- Cylinder and frame of a pneumatic gripper. Datum: centre of its shoulder face; x along the jaw travel, z up to the robot.
- Oblong piston: its ring needs a wall 18 x 41 mm with round ends. Crown rises to z = 38.3; seal sweeps z = 27.6 to 36.7.
- Plug from below: flange 41 x 19.2 x 3 mm, at z = 0.
- Jaw guide, seated at z = 0: side recesses 37 mm wide, 11.5 mm deep, 19.3 mm apart. Two 3 mm coiled pins, 26 mm long, along y at x = ±12.5, z = -6.2, hold it. The cover round it is 28 mm inside.
- Robot: two M4, 25 mm apart, with 7 H8 sleeve seats, on the end and both broad faces.
- Two M5 air fittings on one narrow side; a switch T-slot (5.3 mouth, 6.5 inside, 4.9 deep) in each.
- 8 bar; 535 N on the two pins together.
- Outline within 56.4 x 30.8 mm.
- 5,000 a year.

Both switch slots are undercut and run the full length, so I start from a 6061-T6 extrusion, 55.6 x 30 mm, and saw it. Everything else is milled and drilled, then hard anodised.

The chamber goes in from below, 39 mm deep and blind, which clears the crown by 0.7 mm and needs no lid. Its 9 mm end radius admits a stout cutter. The broad walls are 6 mm, and 2.4 mm remains between chamber and slot, or 1.7 mm at the plug's seat.

Two tongues, 35 mm wide and 4.1 mm thick, sit in the guide's recesses. Each pin puts 134 N on each tongue, about 14 MPa. The holes lie 0.04 mm nearer the shoulder, so the pins draw the guide up tight.

The ports sit beside the slot, 11.5 and 22 mm below the mounting end. Slanted 1.5 mm drillings lead from them into the chamber's round end at about z = 38 and 26, on either side of the seal's sweep.

CAD program (build123d, mm):

```python
"""Body."""

import math
from build123d import *

BODY_W, BODY_T, BODY_L = 55.6, 30, 50.5
BODY_R, EDGE = 0.5, 0.3
SLOT_MOUTH, SLOT_DEPTH, SLOT_R = 5.3, 4.9, 0.4  # T-slot 8 for proximity switches
SLOT_W, SLOT_LIP = 6.5, 0.8  # its undercut
MOUNT_PITCH, CROSS_DOWN = 25, 7.5  # the rear face has the same holes as the front
CROSS_Z = BODY_L - CROSS_DOWN
SEAT_D, SEAT_DEPTH, SEAT_R = 7, 1.6, 0.3
M4 = 4
M4_CORE = 3.3
END_THREAD, END_DRILL, CROSS_THREAD = 8.5, 9.6, 11  # depths
M5, M5_CORE, M5_SINK = 5, 4.2, 5.7  # air ports to ISO 16030
PORT_Y, PORT_DOWN, PORT_PITCH = -9, 11.5, 10.5
PORT_Z = (BODY_L - PORT_DOWN, BODY_L - PORT_DOWN - PORT_PITCH)  # the upper port opens, the lower one closes
PORT_THREAD, PORT_DRILL = 7, 8.2  # the tap's lead of up to three pitches leaves 4.6 of full thread
DUCT_D, DUCT_START, DUCT_L = 1.5, 3.9, 10  # slanted drillings from the ports to the chamber
DUCT_TURN, DUCT_DIP = 10, (6, 19)  # degrees inward, and downward for each port
DRILL_ANGLE = 140
BORE_L, BORE_W, BORE_DEPTH = 41, 18, 39  # oblong chamber; its anodised wall is polished to Ra 0.4
BORE_X = (BORE_L - BORE_W) / 2
BORE_LEAD = 0.4  # 30 degree lead-in for the seals
PIVOT_X = 12.5
PIVOT_Z = -6.2
COIL_D = 3
DRAW = 0.04
TONGUE_L, TONGUE_H, TONGUE_GAP, TONGUE_OUT = 35, 11, 19.4, 27.6
TONGUE_CORNER, LEAD = 2, 0.5
SLIP = 0.2
FLANGE_L = 41
FLANGE_T = 3
FLANGE_R = 3.5
GATE_ROOM = 0.7  # the flange's ends stand free of the seat, so that the gate's vestige of up to 0.5 clears it either way round
FLANGE_SEAT_L, FLANGE_SEAT_DEPTH = FLANGE_L + 2 * GATE_ROOM, FLANGE_T + SLIP
SIDES = (1, -1)
PIVOTS = [(side * PIVOT_X, PIVOT_Z) for side in SIDES]


def tan(degrees):
    return math.tan(math.radians(degrees))


def oblong(width):
    """An outline parallel to the chamber's wall."""
    with BuildSketch(mode=Mode.PRIVATE) as outline:
        SlotCenterToCenter(2 * BORE_X, width)
    return outline.sketch


def level(part, z):
    """The edges that lie flat at height z."""
    return part.edges().filter_by(lambda e: abs(e.bounding_box().min.Z - z) < 1e-4 and abs(e.bounding_box().max.Z - z) < 1e-4)


def stepped_hole(mouth, steps):
    """The room of a hole that goes in against the normal of the plane mouth; steps are (diameter, depth)."""
    with BuildPart(mode=Mode.PRIVATE) as room:
        with BuildSketch(Plane.XZ):
            Polygon((0, 0), *[(d / 2, -depth) for d, depth in steps], *([(0, -steps[-1][1])] if steps[-1][0] else []), align=None)
        revolve(axis=Axis.Z)
    return mouth.location * room.part


def sunk(sink, d, depth=0):
    """The steps of a 90 degree countersink."""
    return [(sink, depth), (d, depth + (sink - d) / 2)]


def drilled(d, depth):
    """The steps of a blind hole's end, with the drill's point."""
    return [(d, depth), (0, depth + d / 2 / tan(DRILL_ANGLE / 2))]


def duct(port):
    """Where the slanted drilling of a port crosses the port's axis, and the way it goes."""
    turn, dip = math.radians(DUCT_TURN), math.radians(DUCT_DIP[port])
    way = Vector(-math.cos(turn) * math.cos(dip), math.sin(turn) * math.cos(dip), -math.sin(dip))
    return Vector(BODY_W / 2 - DUCT_START, PORT_Y, PORT_Z[port]), way


def body_corners():
    """The extrusion's corners with their radii, anticlockwise."""
    x, lip = BODY_W / 2, BODY_W / 2 - SLOT_LIP
    quarter = [(x - SLOT_DEPTH, SLOT_W / 2, SLOT_R), (lip - (SLOT_W - SLOT_MOUTH) / 2, SLOT_W / 2, SLOT_R),
               (lip, SLOT_MOUTH / 2, SLOT_R), (x, SLOT_MOUTH / 2, SLOT_R), (x, BODY_T / 2, BODY_R)]
    half = quarter + [(-u, v, r) for u, v, r in reversed(quarter)]
    return half + [(-u, -v, r) for u, v, r in half]


def body_section():
    with BuildSketch(mode=Mode.PRIVATE) as section:
        Polygon(*[(x, y) for x, y, _ in body_corners()], align=None)
        fillet(section.vertices().group_by(lambda v: round(abs(v.Y), 3))[-1], BODY_R)
        fillet(section.vertices().filter_by_position(Axis.Y, -SLOT_W, SLOT_W), SLOT_R)
    return section.sketch


with BuildPart() as body:
    extrude(body_section(), BODY_L, dir=(0, 0, 1))
    chamfer(level(body, BODY_L), EDGE)

    # Two tongues carry the guide head on the lock pins
    for start in (TONGUE_GAP / 2, -TONGUE_OUT / 2):
        with BuildSketch(Plane.XZ.offset(start)) as tongue:
            Rectangle(TONGUE_L, TONGUE_H, align=(Align.CENTER, Align.MAX))
            chamfer(tongue.vertices().group_by(Axis.Y)[0], TONGUE_CORNER)
        extrude(amount=(TONGUE_OUT - TONGUE_GAP) / 2)
    with BuildSketch(Plane.YZ):
        with Locations((0, -TONGUE_H)):
            Trapezoid(TONGUE_GAP + 2 * LEAD, LEAD, 45, align=(Align.CENTER, Align.MIN))
    extrude(amount=TONGUE_L / 2, both=True, mode=Mode.SUBTRACT)
    for side in SIDES:
        for x, z in PIVOTS:
            mouth = Plane((x, side * TONGUE_OUT / 2, z + DRAW), z_dir=(0, side, 0))
            add(stepped_hole(mouth, [*sunk(COIL_D + 2 * EDGE, COIL_D), (COIL_D, TONGUE_OUT / 2)]), mode=Mode.SUBTRACT)

    # Chamber, with a seat for the plug's flange
    extrude(oblong(BORE_W), BORE_DEPTH, mode=Mode.SUBTRACT)
    with BuildSketch():
        RectangleRounded(FLANGE_SEAT_L, TONGUE_GAP, FLANGE_R)
    extrude(amount=FLANGE_SEAT_DEPTH, mode=Mode.SUBTRACT)
    extrude(Pos(Z=FLANGE_SEAT_DEPTH) * oblong(BORE_W + 2 * BORE_LEAD), BORE_LEAD / tan(30), taper=30, mode=Mode.SUBTRACT)

    # Mounting holes in the end and through the broad faces
    seat = [*sunk(SEAT_D + 2 * EDGE, SEAT_D), (SEAT_D, SEAT_DEPTH), *sunk(SEAT_D + 2 * (EDGE - SEAT_DEPTH), M4, SEAT_DEPTH)]
    for x in (MOUNT_PITCH / 2, -MOUNT_PITCH / 2):
        for side in SIDES:
            mouth = Plane((x, side * BODY_T / 2, CROSS_Z), z_dir=(0, side, 0))
            add(stepped_hole(mouth, [*seat, (M4, CROSS_THREAD), (M4_CORE, CROSS_THREAD)]), mode=Mode.SUBTRACT)
        with Locations((x, 0, CROSS_Z)):
            Cylinder(M4_CORE / 2, BODY_T, rotation=(90, 0, 0), mode=Mode.SUBTRACT)
        mouth = Plane((x, 0, BODY_L), z_dir=(0, 0, 1))
        add(stepped_hole(mouth, [*seat, (M4, END_THREAD), (M4_CORE, END_THREAD), *drilled(M4_CORE, END_DRILL)]), mode=Mode.SUBTRACT)
    seats = body.edges().filter_by(GeomType.CIRCLE).filter_by(lambda e: e.is_closed and abs(e.radius - SEAT_D / 2) < 1e-4)
    fillet(seats.filter_by(lambda e: min(BODY_T / 2 - abs(e.arc_center.Y), BODY_L - e.arc_center.Z) > SEAT_DEPTH / 2), SEAT_R)

    # Air ports
    for port, z in enumerate(PORT_Z):
        mouth = Plane((BODY_W / 2, PORT_Y, z), z_dir=(1, 0, 0))
        steps = [*sunk(M5_SINK, M5), (M5, PORT_THREAD), (M5_CORE, PORT_THREAD), *drilled(M5_CORE, PORT_DRILL)]
        add(stepped_hole(mouth, steps), mode=Mode.SUBTRACT)
        start, way = duct(port)
        add(stepped_hole(Plane(start, z_dir=-way), [(DUCT_D, 0), *drilled(DUCT_D, DUCT_L)]), mode=Mode.SUBTRACT)

result = body.part
```
